We need the closed end of a small air cylinder: 17 bar, -10 to 50 °C. Measure from its outer face toward the tube.

The tube (19.05 bore, 20.64 outside) is rolled on and comes into view at 19.8 mm. The piston lands at 24.6 mm. A 6 mm boss on it reaches to 4.4 mm and passes through a cushion seal, 6 x 10 x 2.3, that must also let air back in. A 1/8 NPT port sits at 6.75 mm; its fitting ends 3.65 mm from the axis.

An adjusting needle bleeds the trapped air. It has a No. 4-48 thread, a 1.5 mm seat and a 3.6 mm O-ring bore. Shut, its 3.45 mm head ends 8.55 mm outward of the seat; it opens two turns. Its axis is at 6.75 mm too, 45° round from the port and 6 mm off the cylinder's axis. It must not come out under pressure. The tube alone carries this head, against 485 N and an estimated 5.4 kN in a hard landing. Build rate: 1,000 a year.

The tube carries this head, so it needs no mounting feature and stays a plain 21.9 mm round, turned from 6061-T6 bar and cross-drilled.

A 6.75 mm cavity takes the boss. It is only 0.375 mm larger all round, which backs the heel of the cushion seal. The cavity stops 2.8 mm from the outer face and leaves 1.6 mm beyond the boss's tip. The boss passes right behind the port, 0.65 mm from the fitting's end.

The seal's groove is 3 mm wide for a 2.3 mm seal. Trapped air seats the seal; incoming air lifts it and passes through a 2 mm slot. The needle's outlet is drilled through the port's mouth, so no plugged hole is left. A staked ring holds the needle in.

Toward the tube, a 19.07 mm spigot and a sloping groove take the rolled end, and a ridge is folded over it. Whether that seam holds a hard landing is to be tested.

The part in build123d (millimetres):

```python
"""Rear head."""

import math
from collections import namedtuple
from build123d import *

INCH = 25.4
BELOW = (Align.CENTER, Align.CENTER, Align.MAX)
Thread = namedtuple("Thread", "d pitch drill")
NEEDLE_THREAD = Thread(2.85, INCH / 48, 2.35)  # No. 4-48 UNF
PORT_THREAD = Thread(9.85, INCH / 27, INCH * 11 / 32)  # 1/8-27 NPT, ASME B1.20.1: it tapers from 10.24 to 9.65, and is drawn plain between these
EDGE = 0.3  # edge break and lead-in
SEAL_LEAD = 30  # degrees a side, on the cone that leads a seal into its bore
BORE = 0.75 * INCH
TUBE_D = INCH * 13 / 16
TUBE_WALL = (TUBE_D - BORE) / 2
HEAD_D, HEAD_BODY, HEAD_CHAMFER = 21.9, 15.5, 0.6
BAND_D, BAND_END = 20.9, 18.2
BAND_START = HEAD_BODY + (HEAD_D - BAND_D) / 2
REAR_HEAD_L = 24.6
SPIGOT_D, SPIGOT_LEAD = BORE + 0.02, 0.5  # the tube is pressed on
REAR_CAVITY, REAR_END_WALL = 6.75, 2.8  # close round the rear boss, to back the cushion seal's heel
CUSHION_WALL = 1.3  # between a head's inner face and its cushion seal
BREAKAWAY_W, BREAKAWAY_DEPTH = 2, 0.5  # slot that lets air under the seated piston
RETURN_REACH, RETURN_SHORT = 2, 0.2  # the return slot runs past the cushion seal's groove on both sides, and stops short of its floor
NOTCH_D, LIP_D, LIP_CREST, LIP_END = 19.4, 20.3, 19.2, 19.6
SEAM_START, SEAM_END, SEAM_ROOT, SEAM_SLOPE = 18.65, 20.6, 17.4, 60  # the groove; the straight tube butts on its start
SEAM_FOOT = SEAM_END - (BORE - SEAM_ROOT) / 2 / math.tan(math.radians(SEAM_SLOPE))
SEAM_RING = SEAM_ROOT + 2 * TUBE_WALL
REAR_PORT_Z = 6.75
PORT_MOUTH = 12.6
PORT_TAP, PORT_DRILL = 9.8, 11.3
Needle = namedtuple("Needle", "z angle outlet_angle outlet_at")
REAR_NEEDLE = Needle(REAR_PORT_Z, 45, 0, -6.9)  # its outlet runs along the port
NEEDLE_OFFSET = 6
SPOT_D = 5
SPOT_AT, GLAND_AT, GLAND_D = 7, 1.6, 3.6  # floors of the spot face and of the O-ring's bore
GLAND_LEAD = 0.35  # the cone's mouth is wider than the fitted O-ring, and has metal all round it
NEEDLE_TAP_AT, CHAMBER_AT, NEEDLE_SEAT_D = -2.8, -3.7, 1.5
BYPASS_D, BYPASS_R, BYPASS_AT, BYPASS_SHORT = 1.8, 7, -2.6, 0.4  # it leads from the inner face to the needle's chamber
OUTLET_D, OUTLET_L, OUTLET_PAST = 1.6, 8, 0.4
NEEDLE_END_AT = 4.6
NEEDLE_RANGE = 720
STAKE_AT = NEEDLE_END_AT + NEEDLE_THREAD.pitch * NEEDLE_RANGE / 360
STAKE_SINK, STAKE_D = 0.6, 2.7  # a ring punch sinks the spot face and closes the mouth all round, to a hole for a 2.5 blade
SPEAR_D = 6
Seal = namedtuple("Seal", "bore d h groove")
REAR_CUSHION = Seal(SPEAR_D, 10, 2.3, 3)  # it floats in its groove as a check valve


def point_length(d, angle=118):
    """Length of a drill's point."""
    return d / 2 / math.tan(math.radians(angle / 2))


def bore(d, depth, start=0):
    """A flat-bottomed hole under each location."""
    with Locations((0, 0, -start)):
        Cylinder(d / 2, depth, align=BELOW, mode=Mode.SUBTRACT)


def drill(d, depth):
    """A blind hole that ends in the drill's point."""
    bore(d, depth)
    with Locations((0, 0, -depth)):
        Cone(0, d / 2, point_length(d), align=BELOW, mode=Mode.SUBTRACT)


def countersink(d, size=EDGE):
    """A 90 degree lead-in at the mouth of a hole."""
    Cone(d / 2 - size, d / 2 + size, 2 * size, align=BELOW, mode=Mode.SUBTRACT)


def lead_length(size):
    return size / math.tan(math.radians(SEAL_LEAD))


def seal_lead(d, size):
    """The cone that leads a seal into a bore."""
    Cone(d / 2 - size, d / 2 + size, 2 * lead_length(size), align=BELOW, mode=Mode.SUBTRACT)


def half_section(points):
    """The half section of a turned piece from (diameter, z) corners."""
    with BuildSketch(Plane.XZ) as section:
        with BuildLine():
            Polyline([(d / 2, z) for d, z in points], close=True)
        make_face()
    return section.sketch


def top(z):
    return Plane.XY.offset(z)


def radial(angle, r, z):
    """A plane at radius r that looks away from the axis, so many degrees round from the port."""
    way = Vector(math.sin(math.radians(angle)), -math.cos(math.radians(angle)), 0)
    return Plane(way * r + Vector(0, 0, z), x_dir=(0, 0, 1), z_dir=way)


def chord(needle, at):
    """A plane on a needle's axis that looks out along it."""
    plane = radial(needle.angle, at, needle.z)
    return Plane(plane.origin + radial(needle.angle + 90, 0, 0).z_dir * NEEDLE_OFFSET, x_dir=plane.x_dir, z_dir=plane.z_dir)


def bypass_angle(needle_angle):
    return needle_angle + 90 - math.degrees(math.asin(BYPASS_AT / BYPASS_R))


def return_slot(seal):
    """Length and depth of the slot across a cushion seal's groove."""
    return seal.d + 2 * RETURN_REACH, CUSHION_WALL + seal.groove - RETURN_SHORT


def head_outline(length, rolled):
    """A head from its outer face to its inner face: with its lip after rolling, or as turned, with the ridge that becomes the lip."""
    lip = [(NOTCH_D, BAND_END), (LIP_D, LIP_CREST), (LIP_D, LIP_END), (SEAM_RING, LIP_END), (SEAM_RING, SEAM_START)]
    ridge = [(HEAD_D, BAND_END), (HEAD_D, SEAM_START)]
    return [(0, 0), (HEAD_D - 2 * HEAD_CHAMFER, 0), (HEAD_D, HEAD_CHAMFER), (HEAD_D, HEAD_BODY), (BAND_D, BAND_START), (BAND_D, BAND_END),
            *(lip if rolled else ridge),
            (SEAM_ROOT, SEAM_START), (SEAM_ROOT, SEAM_FOOT), (SPIGOT_D, SEAM_END),
            (SPIGOT_D, length - 2 * SPIGOT_LEAD), (SPIGOT_D - 2 * SPIGOT_LEAD, length), (0, length)]


def air_ways(length, port_z, cavity, floor, seal, needle):
    """Cuts a head's cavity, cushion seal groove and port, and the way past the needle."""
    with Locations(top(length)):
        bore(cavity, length - floor)
        countersink(cavity)
        bore(seal.d, seal.groove, CUSHION_WALL)
    with Locations(radial(0, HEAD_D / 2, port_z)):
        drill(PORT_THREAD.drill, PORT_DRILL)
        bore(PORT_THREAD.d, PORT_TAP)
        countersink(PORT_THREAD.d, (PORT_MOUTH - PORT_THREAD.d) / 2)
    with Locations(chord(needle, HEAD_D / 2)):
        bore(SPOT_D, HEAD_D / 2 - SPOT_AT)
    with Locations(chord(needle, SPOT_AT)):
        bore(GLAND_D, SPOT_AT - GLAND_AT)
        seal_lead(GLAND_D, GLAND_LEAD)
        bore(NEEDLE_THREAD.d, SPOT_AT - NEEDLE_TAP_AT)
        drill(NEEDLE_THREAD.drill, SPOT_AT - CHAMBER_AT)
        drill(NEEDLE_SEAT_D, SPOT_AT - needle.outlet_at)
    with Locations(chord(needle, needle.outlet_at).origin), Locations(radial(needle.outlet_angle, OUTLET_L, 0)):
        drill(OUTLET_D, OUTLET_L + OUTLET_PAST)
    with Locations(top(length)), PolarLocations(BYPASS_R, 1, bypass_angle(needle.angle) - 90):
        drill(BYPASS_D, length - needle.z - BYPASS_SHORT)
        Box(2 * BYPASS_R, BREAKAWAY_W, BREAKAWAY_DEPTH, align=BELOW, mode=Mode.SUBTRACT)
    slot_l, slot_depth = return_slot(seal)
    with BuildSketch(top(length)) as slot:  # trapped air seats the seal's heel on the groove's floor; incoming air lifts it and passes round it here
        SlotOverall(slot_l, BREAKAWAY_W, rotation=bypass_angle(needle.angle) - 90)
    extrude(slot.sketch, amount=-slot_depth, mode=Mode.SUBTRACT)


def stake(needle):
    """The full ring that is staked over the needle, from the metal round the mouth of its bore."""
    with Locations(chord(needle, SPOT_AT)):
        Cylinder(GLAND_D / 2 + GLAND_LEAD / 2, SPOT_AT - STAKE_AT, align=BELOW)
        bore(SPOT_D, STAKE_SINK)
        bore(STAKE_D, SPOT_AT - STAKE_AT)


rolled = True

with BuildPart() as head:
    revolve(half_section(head_outline(REAR_HEAD_L, rolled)), Axis.Z)
    air_ways(REAR_HEAD_L, REAR_PORT_Z, REAR_CAVITY, REAR_END_WALL, REAR_CUSHION, REAR_NEEDLE)
    if rolled:
        stake(REAR_NEEDLE)

result = head.part
```
